This link draws a battery clamp down toward the tray in which the batteries stand. z is measured up from the underside of the tray's lug.

- Lug: 8 thick, with an open slot 9 wide; the link enters it from the side.
- Clamp bar: underside at z 280, 6 thick, with a 9 mm hole above the slot.
- It must hold bar and lug at a set distance, so that tightening bends neither. Some batteries are up to 10 mm lower, and this end of the bar then goes down with them.
- Pull: 0.8 kN on a bump.
- Its lower end may reach z −15, its upper end z 320.
- Rain and mud. Growers undo it with a spanner.
- One per vehicle, 150 vehicles a year.

To hold a set distance, the link has to be gripped on both faces of the lug and of the bar. A straight rod with a long thread at each end does that with two nuts at either place.

An 8 mm rod is the natural size for 9 mm openings. Its M8 thread has 36.6 mm², so 0.8 kN gives 22 MPa, and plain S235 is enough.

It is cut to 312 mm and reaches from z −12 to z 300. That leaves 14 mm above the bar for a washer and a locking nut.

Each thread is 50 mm long. The inner nuts then have over 20 mm to move, twice what the batteries' heights need. For lower batteries the upper one is moved: 10 mm on the lower one would bring the rod's end down to z −22, past the −15 allowed. The ends are chamfered so that nuts start easily, and the rod is painted red so that it is quickly found. Paint on the threads would jam the nuts, though, and bare threads would rust in rain and mud. So the rod is threaded, then zinc-plated all over, and only the 212 mm between the threads is painted, over a primer that holds on zinc. The threads are capped meanwhile. The model below leaves the threads undrawn and gives them, the zinc and the paint in a comment.

The model, in FreeCAD:

```python
"""Front tie rod. Its lower end is at z = 0 here, 12 below the underside of the tray's lug. The constants' heights are from the floor, where that underside is at 162."""

import FreeCAD as App
import Part
from FreeCAD import Vector

FRAME_Z = 150  # the batteries stand at this height
BATTERY_CASE_H = 255
BATTERY_LID_H = 9
BATTERY_VENT_H = 21
ROD_D = 8
ROD_Z = 150
ROD_OVER = 14
PAD_SET = 7
BAR_TUBE = (80, 20, 2)
COVER_BAR_T = 6
LID_Z = FRAME_Z + BATTERY_CASE_H
BATTERY_TOP = LID_Z + BATTERY_LID_H + BATTERY_VENT_H
CLAMP_Z = BATTERY_TOP + PAD_SET
COVER_Z = CLAMP_Z + COVER_BAR_T
BOX_Z = CLAMP_Z + BAR_TUBE[1]
CLAMP_TOPS = (BOX_Z, COVER_Z)  # the bars at the rear and at the front
ROD_LENGTHS = [top + ROD_OVER - ROD_Z for top in CLAMP_TOPS]
length = ROD_LENGTHS[1]

# M8 threads, 50 long at each end, aren't drawn. Zinc-plated all over after threading, then painted red between the threads only
rod = Part.makeCylinder(ROD_D / 2, length)
rod = rod.makeChamfer(0.5, [e for e in rod.Edges if isinstance(e.Curve, Part.Circle)])

result = rod
Part.show(result)
```
